An optical encoder needs a body that carries its spindle in two 8 x 16 x 5 mm ball bearings, 2 mm apart, at 2,500 rpm, and can be turned 5° either way to match the motor's poles. It seats on three posts inside a 90 mm register, 2.5 mm deep, with M4 screws on an 81 mm circle, one level with the axis; a coupling turns 9.5 mm in front of that seat. Its rear face, 6 mm behind the seat, locates a sensor board by two 3 mm dowels 22 mm apart and two M3 screws 38 mm apart, in a row 15 mm below the axis, and holds three M3 pillars on a 58 mm circle at the M4 angles; a dust ring of 67.4 mm bore is centred there, standing 4 mm behind the seat. The yearly need is 3,000, for dry air at up to 75 °C.

Everything that matters here is round and concentric, so the body is turned from 6061 bar, then slotted, drilled, reamed and tapped.

The rim is 89.96 mm across, a close sliding fit in the register that still lets the body turn. Three curved slots, 4.5 mm wide and 10° between end centres, give the 5° either way.

A 23 mm hub holds both bearings in one 16.02 mm bore, which leaves 0.02 mm for the adhesive. A 14 mm lip at the rear stops the outer ring. The hub stands 7.5 mm in front of the seat and so clears the coupling by 2 mm.

The rear deck is 67 mm across and 2 mm proud of the rim. Its face carries board and pillars, and its edge centres the dust ring. The dowel holes are reamed to 2.98 mm so the pins sit tight. The plate is 6 mm thick under the M3 threads.

The part in build123d (millimetres):

```python
"""Encoder housing. z = 0 is the rear face and Z points to the coupling, so the seat is at z = 6; Y is up."""

import math
from build123d import *

LEAD = 0.5  # lead-in chamfer
CLEAR = {3: 3.4, 4: 4.5, 6: 6.6, 8: 9}
BOND_PLAY = 0.02
DECK_D = 67
DECK_H = 2
ENCODER_D, ENCODER_T, ENCODER_PLAY, ENCODER_HUB_D = 90, 6, 0.04, 23
ENCODER_PCD, ENCODER_SCREWS, PHASING_ARC = 81, 3, 10
ENCODER_BEARING, LIP_D, BEARING_DEPTH = (8, 16, 5), 14, 1.5
SHIM_T = 2  # it parts the bearings, which are bonded under preload
PILLAR_PCD = 58
DETECTOR_FROM = 11
DETECTOR_NECK = 19
DETECTOR_ROW, DETECTOR_SCREW_PITCH, DOWEL_PITCH = -(DETECTOR_FROM + DETECTOR_NECK) / 2, 38, 22
DETECTOR_SCREWS, DOWELS = ([(side * pitch / 2, DETECTOR_ROW) for side in (-1, 1)] for pitch in (DETECTOR_SCREW_PITCH, DOWEL_PITCH))
DOWEL_REAMER = 2.98
ENCODER_HUB_H = BEARING_DEPTH + 2 * ENCODER_BEARING[2] + SHIM_T


def polar(radius, angle, z=0):
    return Vector(radius * math.cos(math.radians(angle)), radius * math.sin(math.radians(angle)), z)


def circle_of(diameter, count, first=0):
    """Evenly spaced (x, y) on a pitch circle."""
    return [tuple(polar(diameter / 2, first + k * 360 / count))[:2] for k in range(count)]


PILLARS = circle_of(PILLAR_PCD, 3)


def half_section(*points):
    """A profile to revolve about Z. A third number rounds that corner."""
    with BuildSketch() as section:
        Polygon(*[p[:2] for p in points], align=None)
        for r, z, radius in (p for p in points if len(p) == 3):
            fillet(section.vertices().sort_by_distance((r, z))[0], radius)
    return Plane.XZ * section.sketch


ENCODER_R, ENCODER_SEAT_R = (ENCODER_D - ENCODER_PLAY) / 2, (ENCODER_BEARING[1] + BOND_PLAY) / 2
HOUSING_FRONT = [(ENCODER_HUB_D / 2 - LEAD, ENCODER_HUB_H), (ENCODER_HUB_D / 2, ENCODER_HUB_H - LEAD), (ENCODER_HUB_D / 2, ENCODER_T, 1),
                 (ENCODER_R - LEAD, ENCODER_T), (ENCODER_R, ENCODER_T - LEAD)]
HOUSING_REAR = [(DECK_D / 2 - LEAD, 0), (DECK_D / 2, LEAD), (DECK_D / 2, DECK_H), (ENCODER_R - 0.3, DECK_H), (ENCODER_R, DECK_H + 0.3)]
HOUSING_BORE = [(ENCODER_SEAT_R + LEAD, ENCODER_HUB_H), (ENCODER_SEAT_R, ENCODER_HUB_H - LEAD), (ENCODER_SEAT_R, BEARING_DEPTH),
                (LIP_D / 2, BEARING_DEPTH), (LIP_D / 2, 0)]

with BuildPart() as housing:
    revolve(half_section(*HOUSING_BORE, *HOUSING_REAR, *HOUSING_FRONT[::-1]), Axis.Z)
    # Slots, in which the encoder is turned to the poles before it is locked
    with BuildSketch():
        for k in range(ENCODER_SCREWS):
            middle = k * 360 / ENCODER_SCREWS
            SlotArc(Edge.make_circle(ENCODER_PCD / 2, Plane.XY, middle - PHASING_ARC / 2, middle + PHASING_ARC / 2), CLEAR[4])
    extrude(amount=ENCODER_T, mode=Mode.SUBTRACT)
    with Locations(*DOWELS):
        Hole(DOWEL_REAMER / 2)
    with Locations(*PILLARS, *DETECTOR_SCREWS):
        Hole(3 / 2)

result = housing.part
```
